A control case of about 7 kg hangs beside our machine's stand. Design the upper of the two members that carry it. The other sits 185 mm lower.

It lies against the outer face of a horizontal 30 mm profile rail. Measured along the rail from the stand's front face:
- M6 threads in the rail's slot at 50 and 490 mm, on the rail's centre line.
- Two arms that hold the case butt against your part at 74.5 and 541.5 mm. Each arm's end is 8 mm wide and 30 mm high, with two M4 threads 8 mm above and below the centre line.

The case's side wall stands 16.5 mm from the rail's face, and its centre of mass about 84 mm. Indoor use, 30 a year.

With 16.5 mm between rail and case, everything must lie flat. I use a plain bar of aluminium 6061, 30 x 10 mm and 565 mm long, sawn from stock and drilled in a jig. It leaves 6.5 mm to the case.

The arms have to be screwed on from behind, so their M4 heads are countersunk into the back face and the bar still lies flush on the rail. The M6 screws go in from the other side, countersunk as well, so nothing stands out toward the case. An M4 head sinks 2.5 mm and an M6 head 3.7 mm, so at least 6 mm of metal is left under each.

The load is small. The case's weight tips it outward with 69 N x 84 mm, which the lower member turns into 69 x 84 / 185 = 31 N of pull on this bar. The bar's height matches the rail and the arms.

The part in build123d (millimetres):

```python
"""Upper hanger."""

from build123d import *

RIGHT, LEFT, BACK, FRONT, UP, DOWN = (Vector(v) for v in ((1, 0, 0), (-1, 0, 0), (0, 1, 0), (0, -1, 0), (0, 0, 1), (0, 0, -1)))
CUT = Mode.SUBTRACT
CLEAR = {3: 3.4, 4: 4.5, 5: 5.5, 6: 6.6, 8: 9}  # ISO 273 medium


def grid(us, vs):
    return [(u, v) for u in us for v in vs]


def pair(half, middle=0):
    return middle - half, middle + half


def on_x(x, spots):
    return [(x, y, z) for y, z in spots]


def seat(at, way=UP, across=None):
    """A place whose z axis points along way."""
    return Location(Plane(origin=at, x_dir=across, z_dir=way))


PROFILE = 30
HALF = PROFILE / 2
FRONT_Y = 15
REAR_Y = 610
COUNTER_AT = (364, 308, 764)
COUNTER_L = 466
BEZEL_WALL = 3
CASE_Y = COUNTER_L / 2 - BEZEL_WALL - 0.5
HANGER_T, HANGER_L, HANGER_SCREWS, BRACKET_T = 10, (565, 625), ((50, 490), (FRONT_Y, REAR_Y)), 8


def block(x, y, z, mode=Mode.ADD):
    """A box between two values on each axis."""
    with Locations((sum(x) / 2, sum(y) / 2, sum(z) / 2)):
        Box(abs(x[1] - x[0]), abs(y[1] - y[0]), abs(z[1] - z[0]), mode=mode)


def boss(d, way, length, spots=((0, 0, 0),), mode=Mode.ADD):
    """Cylinders that stand on the spots and point along way."""
    with Locations(*[seat(at, way) for at in spots]):
        Cylinder(d / 2, length, align=(Align.CENTER, Align.CENTER, Align.MIN), mode=mode)


def holes(d, face, depth, spots):
    """Holes into the side that looks toward face."""
    boss(d, -face, depth, spots, CUT)


def clearance(m, face, depth, spots):
    holes(CLEAR[m], face, depth, spots)


def countersunk(m, face, depth, spots):
    """For ISO 10642 heads."""
    clearance(m, face, depth, spots)
    with Locations(*[seat(at, -face) for at in spots]):
        Cone(1.12 * m, m / 2, 0.62 * m, align=(Align.CENTER, Align.CENTER, Align.MIN), mode=CUT)


BRACKET_Y = pair(CASE_Y + BRACKET_T / 2, COUNTER_AT[1])
length = HANGER_L[0]
screws = HANGER_SCREWS[0]

with BuildPart() as part:
    block((0, HANGER_T), (0, length), pair(HALF))
    countersunk(6, RIGHT, HANGER_T, on_x(HANGER_T, grid(screws, [0])))
    countersunk(4, LEFT, HANGER_T, on_x(0, grid(BRACKET_Y, pair(8))))

result = part.part
```
